Please design the adjusting lid of a tiny slip clutch. It screws into a stainless steel cup with an M12 x 0.5 thread, 3.5 mm deep from the mouth, and presses on a wave washer, 11 mm outside and 7 mm inside. The washer is 1.2 mm high when free and gives 23 N at 0.5 mm, which it reaches when the lid's inner face stands 2.5 mm inside the mouth.

A 4 mm motor shaft passes through the middle and turns against the lid whenever the clutch slips. The end of the motor's tube is 1 mm outside the mouth. The fitter sets the slip torque on a gauge, then locks the lid with thread locker, both before the clutch goes onto the motor's shaft. The clutch works in fresh water. One a year.

The lid is a threaded disc, 2.5 mm thick, so that it lies flush with the cup's mouth at the nominal setting and keeps the full 1 mm from the motor's tube. At that thickness it holds five turns of the fine thread, ample for 23 N.

I turn it from brass, which does not seize in a stainless thread while the fitter turns it back and forth, and which the shaft may rub. The hole is 4.1 mm, so the shaft turns freely but the washer still finds a broad face.

The setting is fine: the washer gains about 23 / 0.7 = 33 N for each millimetre, so a tenth of a turn changes the force by 1.6 N. With no room for a head or a hexagon, two blind holes of 1.5 mm, 8 mm apart and 1.2 mm deep, take a pin spanner.

The part in CadQuery (millimetres):

```python
"""Clutch lid."""

import cadquery as cq

BOND = 0.1
MOTOR_SHAFT = (4, 18)
CLUTCH_THREAD = 12
CLUTCH_LID_T = 2.5
CLUTCH_LID_HOLES = [(x, 0, 0) for x in (-4, 4)]  # for a pin spanner
HOLE_D = 1.5
HOLE_DEPTH = 1.2

inside = MOTOR_SHAFT[0] + BOND

part = (
    cq.Workplane("XY")
    .circle(CLUTCH_THREAD / 2)
    .circle(inside / 2)
    .extrude(CLUTCH_LID_T)
)

# blind hole with a conical drill tip, going up from the underside
drill = (
    cq.Workplane("XZ")
    .polyline([
        (0, 0),
        (HOLE_D / 2, 0),
        (HOLE_D / 2, HOLE_DEPTH),
        (0, HOLE_DEPTH + 0.3 * HOLE_D),
    ])
    .close()
    .revolve(360, (0, 0), (0, 1))
)
for at in CLUTCH_LID_HOLES:
    part = part.cut(drill.translate(at))

result = part
```
